This shaft takes the drive from a mitre gear to the reducer in the nose of a robot's wrist. Measure along the tool axis from the point where the two gears' axes cross.

The gear has 20 teeth of module 1.5, a 10 mm bore with a 3 mm keyway, an M4 set screw at 27 that bears on the key, and a hub that ends at 34. A 15 × 35 × 11 ball bearing sits directly behind it. The reducer's input face is at 103.5: it is 34 mm across, with six M3 threads on a 27.5 circle, and it carries your far end. The housing leaves a 50 mm way in between. The motor can give 3.8 N m, at about 3,000 rpm, in both directions. The gear end runs in grease. 200 a year.

Bending at the gear is the worst load. At the teeth's mean radius of 12.5 mm, 3.8 N m makes 304 N, and it acts 21.5 mm ahead of the bearing. On the 10 mm journal that is 6.5 N m, or 67 MPa, and about 70 MPa at the end of the keyway. C45 carries this without hardening.

The diameters grow from one end: 10 for the gear, 15 for the bearing, 19 for the shank. The bearing goes on from the gear end against the 19 mm shoulder, and the gear's hub holds it there. Its seat is ground 0.01 over size for a light press. A 3 × 10 mm keyway drives the gear.

At the other end a 39 mm flange fits over the reducer's input with a recess of 34, 3 deep, which centres it. Six M3 screws pass through the remaining 6 mm. The 19 mm shank leaves 1.5 mm beside their heads.

It is turned from bar, then the keyway is milled and the flange drilled in a jig.

The part in build123d (millimetres):

```python
"""Input shaft."""

import math
from typing import NamedTuple
from build123d import *

CAP_SCREW = {  # ISO 4762: pitch, head, hexagon, clearance hole, counterbore
    3: (0.5, 5.5, 2.5, 3.4, 6.5), 4: (0.7, 7, 3, 4.5, 8), 5: (0.8, 8.5, 4, 5.5, 10), 6: (1, 10, 5, 6.6, 11),
    8: (1.25, 13, 6, 9, 15), 10: (1.5, 16, 8, 11, 17.5), 12: (1.75, 18, 10, 13.5, 20), 16: (2, 24, 14, 17.5, 26),
}


class Holes(NamedTuple):
    """Like holes in one face, whose z points out of the metal."""
    face: Plane
    spots: list
    d: float
    depth: float
    pitch: float = 0  # tapped, if it has one
    pilot: float = 0  # how much deeper the tap drill goes
    sink_d: float = 0
    sink: float = 0
    reamed: bool = False


class Turned(NamedTuple):
    """A round piece from z = start upward, in steps of (diameter, up to z)."""
    start: float
    outside: list
    inside: list = ()
    grooves: list = ()  # diameter, from z, to z
    edge: float = 0.5
    reliefs: list = ()  # grooves in the bore


class Keyway(NamedTuple):
    """A DIN 6885 keyway on the +x side of a shaft."""
    shaft: float
    wide: float
    deep: float
    long: float
    at: float


def passing(face, spots, size, depth, sink=0):
    return Holes(face, spots, CAP_SCREW[size][3], depth, sink_d=CAP_SCREW[size][4] if sink else 0, sink=sink)


def polar(radius, angle):
    return radius * math.cos(math.radians(angle)), radius * math.sin(math.radians(angle))


def ring(radius, count, start=0):
    return [polar(radius, start + 360 * k / count) for k in range(count)]


def below(z, x=0, y=0):
    return Plane((x, y, z), (1, 0, 0), (0, 0, -1))


SEATED = 0.01
SNUG = 0.02  # play under the gear's keyed hub


class Compact(NamedTuple):
    """A reducer of the wrist's axes, with its own output bearing: z = 0 is the seat of the flange, and the output looks up."""
    flange_d: float
    flange: float
    circle: float
    screw: int
    body_d: float
    depth: float
    output: float
    length: float
    bore: float
    shaft: float
    output_d: float
    output_spots: list
    output_screw: int
    input_d: float
    input_spots: list
    input_screw: int
    ratio: float
    torque: tuple  # N m: rated and peak
    case_dowel: tuple  # diameter, spot
    output_dowel: tuple

    @property
    def input(self):
        return self.output + 1 - self.length

    @property
    def spots(self):
        return ring(self.circle / 2, 12, 15)


WAVE_6 = Compact(95, 8, 84, 3, 74, 25.5, 19, 51.5, 21, 26, 62, ring(25, 8, 22.5), 4, 34, ring(13.75, 6), 3, 80, (44, 96), (3, (42, 0)), (4, (25, 0)))
BEARING_6202 = (15, 35, 11)
TILT_END = 135
MITRE_BACK = 34
MITRE_FRONT = 13
MITRE_BORE = 10
SHAFT_SHOULDER = 19
MITRE_KEYWAY = Keyway(MITRE_BORE, 3, 1.8, 10, 26)
INPUT_6 = TILT_END + WAVE_6.input
INPUT_SHAFT = Turned(MITRE_FRONT, [(MITRE_BORE - SNUG, MITRE_BACK), (BEARING_6202[0] + SEATED, MITRE_BACK + BEARING_6202[2]), (SHAFT_SHOULDER, INPUT_6 - 6), (WAVE_6.input_d + 5, INPUT_6 + 3)],
                     [(0, INPUT_6), (WAVE_6.input_d, INPUT_6 + 3)], edge=0.3)
INPUT_SHAFT_HOLES = passing(below(INPUT_6 - 6), WAVE_6.input_spots, 3, 6)


def spun(profile, face=Plane.XY, rounds=()):
    """A solid of revolution about the face's z from (radius, z) corners; rounds gives (corner, radius)."""
    with BuildPart() as solid:
        with BuildSketch(Plane(face.origin, face.x_dir, -face.y_dir)) as half:
            outline(profile, rounds)
        revolve(axis=Axis(face.origin, face.z_dir))
    return solid.part


def outline(points, rounds=()):
    """Adds a polygon to the sketch in hand, with the listed corners rounded."""
    shape = Face(Wire.make_polygon([(x, y, 0) for x, y in points]))
    for k, radius in rounds:
        shape = shape.fillet_2d(radius, [shape.vertices().sort_by_distance((*points[k], 0))[0]])
    add(shape)


def post(face, d, low, high):
    return Solid.make_cylinder(d / 2, high - low, face.offset(low))


def drill(*sets):
    """Cuts holes in the piece in hand. A thread is drawn at its major diameter, with the tap drill's hole below it."""
    for h in sets:
        mouth = [(h.sink_d / 2, 1), (h.sink_d / 2, -h.sink), (h.d / 2, -h.sink)] if h.sink else [(h.d / 2, 1)]
        pilot = [((h.d - h.pitch) / 2, -h.depth), ((h.d - h.pitch) / 2, -h.depth - h.pilot)] if h.pilot else []
        cutter = spun([(0, 1), *mouth, (h.d / 2, -h.depth), *pilot, (0, -h.depth - h.pilot)])
        add([h.face.location * Pos(x, y) * cutter for x, y in h.spots], mode=Mode.SUBTRACT)


def contour(start, steps, edge, side=1):
    """The (radius, z) corners of a row of steps with their edges broken; side is -1 in a bore."""
    points = []
    for k, (d, end) in enumerate(steps):
        before, after = (min(edge, side * (d - steps[n][0]) / 4) if 0 <= n < len(steps) else edge for n in (k - 1, k + 1))
        r, turned_to = d / 2, side > 0 or d > 12  # smaller holes are only drilled
        points += [(r - side * before, start), (r, start + before)] if turned_to and before > 0.1 else [(r, start)]
        points += [(r, end - after), (r - side * after, end)] if turned_to and after > 0.1 else [(r, end)]
        start = end
    return points


def turned(piece):
    """The solid of a turned piece."""
    inside = piece.inside or [(0, piece.outside[-1][1])]
    with BuildPart() as solid:
        add(spun(contour(piece.start, piece.outside, piece.edge) + contour(piece.start, inside, piece.edge, -1)[::-1]))
        for d, low, high in piece.grooves:
            top = max(size for size, end in piece.outside if low < end) / 2
            add(spun([(d / 2, low), (top + 1, low), (top + 1, high), (d / 2, high)]), mode=Mode.SUBTRACT)
        for d, low, high in piece.reliefs:
            add(post(Plane.XY, d, low, high), mode=Mode.SUBTRACT)
    return solid.part


def key_face(keyway):
    return Plane((keyway.shaft / 2 - keyway.deep, 0, keyway.at), (0, 0, 1), (1, 0, 0))


def key_shape(face, wide, long, high):
    with BuildPart() as key:
        with BuildSketch(face):
            SlotOverall(long, wide)
        extrude(amount=high)
    return key.part


with BuildPart() as shaft:
    add(turned(INPUT_SHAFT))
    add(key_shape(key_face(MITRE_KEYWAY), MITRE_KEYWAY.wide, MITRE_KEYWAY.long, MITRE_KEYWAY.wide), mode=Mode.SUBTRACT)
    drill(INPUT_SHAFT_HOLES)

result = shaft.part
```
